- Upper case half of a 15 g camera that hangs by magnets under a quadcopter's battery and is pulled off by hand.
- Datum: middle of the case seam, z up, lens at −y, mm.
- Battery underside z 6.4. Four cones hang from it to z 5.3, at (±5.8, ±11.8): 7.9 across at the tip, flanks 30° to the axis, each with a magnet. Four matching magnets belong here: 6 in diameter, 2 thick, with a 7 x 0.7 flange.
- Board: top face z 0; 1.2 screws come up through it at (±10.4, −14.4) and (±10.4, 16.5). Contact pins 1.5 across rise at x −3, 0, 3, y 3.2.
- Lens head, 14.6 wide: trunnions 2.2, on the axis y −24.4, z 0, with 2 x 1 O-rings. Two lugs behind, 1.3 thick, at x ±4.8, reach 6 from the axis and must stop it 30° down.
- At the seam: 11 x 1 memory card at the rear, 0.8 aerial lead at the right, y −17; the lens's flat tail, 4.2 wide, runs back to the board in the middle. A wired link needs an opening 5 x 1.1 at the right, y −8.
- Two status lights show through a notch 3.4 wide in the brow over the lens.
- Lower case half: its ribs, 1 thick at y ±2.5, rise to z 1.2 just inside both side walls and locate this half.
- Yearly need: 50,000.

The case carries magnets, bearings and screws in a shell 6.3 mm high, so it is an ABS injection moulding with walls of about 1.2 mm.

The magnets go in from inside. Each flange rests behind a lip, so the pull toward the battery can't draw one out. Round each is a conical seat for the battery's cone, with 0.2 mm of play on the diameter. The cones bear on the plastic and the magnets stop 0.1 mm apart, so a knock doesn't go from magnet to magnet. The flanks are too steep for the camera to be slid off: a sideways push would take 1.7 times the magnets' pull (tan 60°), and about 4 times with friction of 0.3. It is pulled straight down.

Every side opening, such as those for card, aerial lead and sensor tail, starts at the seam, so none needs a slide. The lens trunnions and their O-rings lie in half bearings there too.

Two ramps ahead of the bulkhead stop the lens at 30° down. The lugs lie flat on them over 1.3 mm, where a bare edge would let a finger push them past. Four bosses with 0.95 mm pilots press on the board.

The model, in FreeCAD:

```python
"""Camera top."""

import FreeCAD as App
import Part
from FreeCAD import Vector
from math import cos, radians, sin, tan

WALL, PACK_WALL, CASE_WALL = 1.0, 0.9, 1.2  # round the magnets, battery, camera
DRAFT = 1.0
PLAY = 0.2  # between moulded pieces that slide
LEAD_IN = 0.3
INSIDE_R = 0.25  # inside corners of mouldings
PILOT_D = 0.95
BOARD_T = 0.8
BOTH = (1, -1)
HUB_Z = 31.8
BATTERY_H = 9.6
BATTERY_Z = HUB_Z - PLAY - BATTERY_H
MAGNET_D, MAGNET_H, MAGNET_FLANGE, MAGNET_PLAY = 6.0, 2.0, (7.0, 0.7), 0.1  # stepped: they go in from inside, and can't come out
MAGNETS = [(sx * 5.8, sy * 11.8) for sx in BOTH for sy in BOTH]
STUD_D, STUD_H, STUD_ANGLE = 7.9, MAGNET_H - PACK_WALL, 30  # cones round the magnets, which locate the camera; the angle is to their axis
PAD_PITCH = 3.0
PAD_ROW = 3.2
SEAM_Z, CAMERA_HALF_H = 15.6, 6.3
CAMERA_HALF_W, CAMERA_NOSE, CAMERA_TAIL = 13.5, -28.7, 24.0
CREASE_Y, NOSE_TAPER, TAIL_CHAMFER = -17.4, 19, 3.8
CAMERA_ROWS = [(0, 0, 0, 0), (1.6, 0.08, 0.25, 0.12), (3.1, 0.35, 1.1, 0.55), (4.4, 1.0, 2.6, 1.5), (5.5, 1.85, 4.9, 2.7), (CAMERA_HALF_H, 2.6, 7.4, 3.8)]
ROOM_ROWS = [(0, 1.25, 10.1, 1.25), (1.5, 1.35, 10.15, 1.4), (2.9, 1.6, 10.2, 1.85), (4.1, 2.25, 10.25, 2.85), (CAMERA_HALF_H - CASE_WALL, 3.1, 10.3, 4.0)]
CHEEK_GAP, BROW_Y, BROW_Z, BULKHEAD_Y = 0.25, -23.0, 4.6, -19.8
LIGHT_NOTCH = (3.4, 1.2)  # in the brow, for the two status lights
CHEEK_CORE = (9.9, -21.0, 2.2, 3.8)  # x, y, diameter, depth
CASE_SCREWS = [(sx * 10.4, y) for sx in BOTH for y in (-14.4, 16.5)]
CASE_SCREW_L, CASE_BOSS_D, CASE_SEAT = 5.0, 3.2, 1.2
CARD_SLOT, NAIL_NOTCH = (11.8, 2.2), (7.0, 3.8)  # for a microSD card, 11 x 1 mm, and a fingernail
AERIAL_SLOT, LINK_SLOT = (-17.0, 1.6, 0.74), (-8.0, 5.0, 1.1)  # y, length, height; the first pinches the aerial's lead
POGO_D = 1.5
PIVOT_Y, TILT_DOWN = -24.4, 30
HEAD_W = 14.6
HEAD_H = 8.6
TRUNNION_D, TRUNNION_L = 2.2, 2.2
RING_SEAT = (3.7, 1.3)
STOP_X, STOP_W, STOP_T, STOP_R = 4.8, 3.2, 1.3, 6.0
STOP_LAND = 1.3  # so much of each lug bears on its ramp in the case's top
FLEX_SLOT = (4.6, 1.0)


def standing_box(width, length, height, x, y):
    """A box standing on the seam, centred on x, y."""
    return Part.makeBox(width, length, height, Vector(x - width / 2, y - length / 2, 0))


def cross_cylinder(diameter, length):
    """A cylinder along the head's pivot."""
    return Part.makeCylinder(diameter / 2, length, Vector(-length / 2, PIVOT_Y, 0), Vector(1, 0, 0))


def rounded_outline(points, radius):
    """A closed outline with all its corners rounded."""
    arcs = []
    for i, p in enumerate(points):
        a = (points[i - 1] - p).normalize()
        b = (points[(i + 1) % len(points)] - p).normalize()
        half = a.getAngle(b) / 2
        setback = radius / tan(half)
        middle = p + (a + b).normalize() * (radius / sin(half) - radius)
        arcs.append(Part.Arc(p + a * setback, middle, p + b * setback))
    edges = []
    for i, arc in enumerate(arcs):
        edges.append(Part.LineSegment(arcs[i - 1].EndPoint, arc.StartPoint).toShape())
        edges.append(arc.toShape())
    return Part.Wire(edges)


def slot_outline(x1, x2, y, r, z):
    """A slot along x, with its ends centred on x1 < x2."""
    a, b = Vector(x1, y - r, z), Vector(x2, y - r, z)
    c, d = Vector(x2, y + r, z), Vector(x1, y + r, z)
    return Part.Wire([
        Part.LineSegment(a, b).toShape(),
        Part.Arc(b, Vector(x2 + r, y, z), c).toShape(),
        Part.LineSegment(c, d).toShape(),
        Part.Arc(d, Vector(x1 - r, y, z), a).toShape(),
    ])


def camera_body(rows, corner):
    """One half of the camera's body, lofted through its plan at each height."""
    wires = []
    for height, flank, nose, tail in rows:
        x, front, back = CAMERA_HALF_W - flank, CAMERA_NOSE + nose, CAMERA_TAIL - tail
        left = [(x - (CREASE_Y - front) * tan(radians(NOSE_TAPER)), front), (x, CREASE_Y), (x, back - TAIL_CHAMFER), (x - TAIL_CHAMFER, back)]
        outline = left + [(-u, v) for u, v in left[::-1]]
        wires.append(rounded_outline([Vector(u, v, height) for u, v in outline], corner))
    return Part.makeLoft(wires, True, False, False, 8)


def stop_height(angle):
    """How far from the seam the bulkhead ends, where the head's lugs meet it at that tilt."""
    a, back = radians(angle), CAMERA_NOSE + ROOM_ROWS[0][2] - PIVOT_Y
    if STOP_R * cos(a) - STOP_T / 2 * sin(a) < back:
        return STOP_R * sin(a) + STOP_T / 2 * cos(a)
    return back * tan(a) + STOP_T / 2 / cos(a)


def nose_opening():
    """The gap between the cheeks, open above and below ahead of the brow."""
    width = HEAD_W + 2 * CHEEK_GAP
    height = CAMERA_HALF_H + 1
    wires = []
    for z in (0, height):
        inset = z * tan(radians(DRAFT))
        x = (width + PLAY) / 2 - inset
        front, back = BULKHEAD_Y - 2 * HEAD_H + inset, BULKHEAD_Y - inset
        wires.append(Part.makePolygon([Vector(-x, front, z), Vector(x, front, z), Vector(x, back, z), Vector(-x, back, z), Vector(-x, front, z)]))
    opening = Part.makeLoft(wires, True, True)
    return opening.cut(Part.makeBox(2 * width, HEAD_H, HEAD_H, Vector(-width, BROW_Y, BROW_Z)))


def camera_room():
    """The inside of a case half, less its screw bosses."""
    room = camera_body(ROOM_ROWS, 0.6)
    ceiling = ROOM_ROWS[-1][0]
    room = room.makeFillet(2 * INSIDE_R, [e for e in room.Edges if e.CenterOfMass.z > ceiling - 0.01])
    bosses = []
    for x, y in CASE_SCREWS:
        x1, x2 = sorted((x, x + (2 * CASE_BOSS_D if x > 0 else -2 * CASE_BOSS_D)))
        r = CASE_BOSS_D / 2
        bosses.append(Part.makeLoft([
            slot_outline(x1, x2, y, r, 0),
            slot_outline(x1, x2, y, r + CAMERA_HALF_H * tan(radians(DRAFT)), CAMERA_HALF_H),
        ], True, True))
    return room.cut(bosses)


def camera_half():
    """The case half: shell, cheeks, half bearings and the bulkhead that stops the head."""
    half = camera_body(CAMERA_ROWS, 1.6)
    half = half.cut(camera_room())
    half = half.cut(nose_opening())
    half = half.cut(standing_box(HEAD_W - CASE_WALL, 3 * CASE_WALL, stop_height(TILT_DOWN), 0, BULKHEAD_Y))
    half = half.cut(cross_cylinder(TRUNNION_D + PLAY, HEAD_W + 2 * TRUNNION_L + PLAY))
    half = half.cut(cross_cylinder(RING_SEAT[0], HEAD_W + 2 * RING_SEAT[1]))
    x, y, diameter, depth = CHEEK_CORE
    for side in BOTH:
        half = half.cut(Part.makeCone(diameter / 2, diameter / 2 - depth * tan(radians(8)), depth, Vector(side * x, y, 0)))
    return half.removeSplitter()


STUD_SEAT_Z = BATTERY_Z - STUD_H - SEAM_Z
CAMERA_MAGNET_Z = STUD_SEAT_Z - MAGNET_PLAY  # the studs bear on their seats, so that no knock goes through the magnets into the cell


def stud_seats():
    r = (STUD_D + PLAY) / 2
    return [Part.makeCone(r, r + STUD_H * tan(radians(STUD_ANGLE)), STUD_H, Vector(x, y, STUD_SEAT_Z)) for x, y in MAGNETS]


def camera_slots():
    """Slots at the seam for the memory card, the aerial and the wired link, the notch for the lights, and the window for the sensor's tail."""
    slots = []
    for width, height in (CARD_SLOT, NAIL_NOTCH):
        slots.append(standing_box(width, 4 * CASE_WALL, height, 0, CAMERA_TAIL))
    for y, length, height in (AERIAL_SLOT, LINK_SLOT):
        slots.append(standing_box(4 * CASE_WALL, length, height, -CAMERA_HALF_W, y))
    slots.append(standing_box(LIGHT_NOTCH[0], 2 * LIGHT_NOTCH[1], CAMERA_HALF_H, 0, BROW_Y))
    slots.append(standing_box(FLEX_SLOT[0] + WALL, 3 * CASE_WALL, BROW_Z, 0, BULKHEAD_Y))
    return slots


def stop_ramps():
    """Two ramps ahead of the bulkhead, on which the head's lugs lie flat when it looks fully down."""
    a = radians(TILT_DOWN)
    heel, toe = [(r * cos(a) - STOP_T / 2 * sin(a), r * sin(a) + STOP_T / 2 * cos(a)) for r in (STOP_R - STOP_LAND, STOP_R)]
    profile = [heel, toe, (toe[0], BROW_Z), (heel[0] - (BROW_Z - heel[1]) * tan(radians(DRAFT)), BROW_Z), heel]
    ramps = []
    for side in BOTH:
        x = side * STOP_X - STOP_W / 2
        face = Part.Face(Part.makePolygon([Vector(x, PIVOT_Y + u, v) for u, v in profile]))
        ramps.append(face.extrude(Vector(STOP_W, 0, 0)))
    return ramps


def make_camera_top():
    boss = MAGNET_FLANGE[0] / 2 + WALL
    magnet_base = CAMERA_MAGNET_Z - MAGNET_H
    top = camera_half()
    top = top.fuse(stop_ramps()).removeSplitter()
    top = top.fuse([Part.makeCone(boss, boss + 2 * LEAD_IN, MAGNET_H + LEAD_IN, Vector(x, y, magnet_base)) for x, y in MAGNETS]).removeSplitter()
    for x, y in MAGNETS:
        base = Vector(x, y, magnet_base)
        top = top.cut(Part.makeCylinder((MAGNET_D + MAGNET_PLAY) / 2, MAGNET_H + WALL / 2, base))
        top = top.cut(Part.makeCylinder((MAGNET_FLANGE[0] + MAGNET_PLAY) / 2, MAGNET_FLANGE[1], base))
    top = top.cut(stud_seats())
    for i in (-1, 0, 1):
        top = top.cut(Part.makeCylinder((POGO_D + LEAD_IN) / 2, CAMERA_HALF_H + 1, Vector(i * PAD_PITCH, PAD_ROW, 0)))
    for x, y in CASE_SCREWS:
        top = top.cut(Part.makeCylinder(PILOT_D / 2, CASE_SCREW_L - CASE_SEAT - BOARD_T + 0.6, Vector(x, y, 0)))
    top = top.cut(camera_slots())
    return top.removeSplitter()


result = make_camera_top()
Part.show(result)
```
